Air enters and leaves a foam equipment case through a round hole, 57 mm across, in each end wall, and this part covers the hole from outside. A 60 mm fan inside moves up to 38 m³/h. Fingers and stones must stay out, and the case is used in rain and knocked about in vans. From the hole's centre on the wall's outer face, four M4 screws arrive from inside at 40 mm to each side and 28 mm up and down. Each has a pocket 10.5 mm across in the wall, with the end of an 8 mm metal spacer 11 mm deep; the screw's tip stops 3 mm below the face. The part may stand out 12 mm at most. With two to a case, 800 are made a year.

I make it a shallow hood, 106 x 82 mm and 8 mm high, with a face 2 mm thick and sides of 1.7. The hollow behind its face lets air spread sideways, so slots beyond the round hole work too. There are 18 of them, 31 x 4 mm, each about 120 mm² open: 2,170 mm² together, or 85% of the hole. At full flow that means about 5 m/s. A 4 mm slot keeps fingers out. Rain that blows in needs a way out at the bottom, though: the hollow reaches 9 mm below the lowest slots, and water standing there would get at the two lower screw pockets. So the lower side has two notches against the wall, 5 mm wide and 4 mm high, one to each side of the middle. The upper side has the same two, so that the grille fits either way up. All four lie between the round hole and the screw pockets, and water that runs in at the top goes down between them and out below.

Four bosses run from the face 11 mm into the wall and end on the spacers, so tightening cannot crush the foam. Their bores take heat-set M4 inserts and stop under the face, which leaves no screw to be seen outside.

At 800 a year a simple two-part mould is worth having. ABS is tough enough for knocks, but only with deep bars between the slots. Bars as thin as the face would be 3 mm wide, 2 mm thick and 65 mm long, with nothing behind their middle. A push of 100 N there, even if all eight shared it alike, would bend them to 12.5 x 65 / 8 / 2 = 51 MPa, and ABS yields at about 40. So the bars are 5 mm deep and run on behind the face to the hood's sides, and the upright between the two columns of slots is 8 mm deep, so that it spreads a push over all eight; the foam is too soft to prop it. Behind the face, bars and upright thin to about 2.7 mm, which frees them from the tool, and I reckon with that width. Even if the hood's sides, 102 mm apart, only carry the bars' ends and do not clamp them, 100 N in the middle bends the bars to 12.5 x 102 / 4 / 11.25 = 28 MPa and the upright to 12.5 x (3.5 + 10.5 + 17.5 + 24.5) / 28.8 = 24 MPa, and 3 mm stay free under the bars for the air. Beside the slots the bars, 2.8 mm thick behind a face of 2, will show through it as plain sink marks; a coarse grain on the face, cut into the mould, makes them less visible.

The sides lean in by 30 degrees, so that a crate scraping along the wall slides off as long as its friction stays below tan 30 = 0.58; wood, steel and hard plastics on ABS mostly stay under 0.5, though rubber may still catch. The 5 degrees that would free the part from the tool allow only 0.09: whatever scrapes along would meet an almost square step, 8 mm high.

The model, in build123d:

```python
"""Vent grille."""

import math
from build123d import *

CUT = Mode.SUBTRACT
SIDES = (-1, 1)
DRAFT = 1
BOSS_D = 10
INSERT_D = 5.6
WALL_BOSS = 11
VENT_HOLES = [(sx * 40, sy * 28) for sx in SIDES for sy in SIDES]


def tan(degrees):
    return math.tan(math.radians(degrees))


def oblong(length, width, r=0):
    """A rectangle with corners of radius r; with r half its width, a slot or a disc."""
    with BuildSketch() as outline:
        if 2 * r == width == length:
            Circle(r)
        elif 2 * r == width:
            SlotOverall(length, width)
        elif r:
            RectangleRounded(length, width, r)
        else:
            Rectangle(length, width)
    return outline.sketch


def turned(*points):
    """A solid of revolution about z, from (r, z) points."""
    with BuildPart() as body:
        with BuildSketch(Plane.XZ):
            Polygon(*points, align=None)
        revolve(axis=Axis.Z)
    return body.part


def drafted(outline, z, height, angle):
    """An outline at z, raised (or sunk, for a negative height) with sides that lean in by angle."""
    face = (Pos(0, 0, z) * outline).faces()[0]
    return Solid.extrude_taper(face if height > 0 else -face, (0, 0, height), angle)


def peg(d, z, height, angle=DRAFT):
    """A round boss or core pin of diameter d at z, which narrows over its height."""
    return turned((0, z), (d / 2, z), (d / 2 - abs(height) * tan(angle), z + height), (0, z + height))


GRILLE_L, GRILLE_W, GRILLE_H, GRILLE_WALL = 106, 82, 8, 2
LEAN = 30  # of the sides, so that things slide off
BAR_W, BAR_DEEP = 2.8, 5  # behind the face; between the slots the bars are 3 wide
WEEP_X, WEEP_W, WEEP_H = 32, 5, 4  # notches that let rain out, between the round hole and the screw pockets


def grille_body(inset=0):
    return drafted(oblong(GRILLE_L - 2 * inset, GRILLE_W - 2 * inset, 8 - inset), 0, GRILLE_H - inset, LEAN)


def grille_room():
    """The hollow behind the face, with its notches; the bars and the upright stay standing in it."""
    with BuildPart() as room:
        add(grille_body(GRILLE_WALL))
        with Locations(*[(s * WEEP_X, 0, 0) for s in SIDES]):  # through the lower and the upper side
            add(drafted(oblong(WEEP_W, GRILLE_W + 2), 0, WEEP_H, DRAFT))
        with GridLocations(0, 7, 1, 8):
            add(drafted(oblong(GRILLE_L, BAR_W), GRILLE_H, -BAR_DEEP, 0.5), mode=CUT)
        add(drafted(oblong(BAR_W, GRILLE_W), GRILLE_H, -GRILLE_H - 1, 0.5), mode=CUT)
    return room.part


with BuildPart() as grille:
    add(grille_body())
    add(grille_room(), mode=CUT)
    with BuildSketch(Plane.XY.offset(GRILLE_H)):
        with GridLocations(34, 7, 2, 9):
            SlotOverall(31, 4)
    extrude(amount=-GRILLE_WALL, mode=CUT)
    with Locations(*VENT_HOLES):
        add(peg(BOSS_D, GRILLE_H - GRILLE_WALL, GRILLE_WALL - GRILLE_H - WALL_BOSS, 0.6))
        with Locations((0, 0, -WALL_BOSS)):
            add(peg(INSERT_D + 0.05, 0, WALL_BOSS + GRILLE_H - GRILLE_WALL, 0.5), mode=CUT)

result = grille.part
```
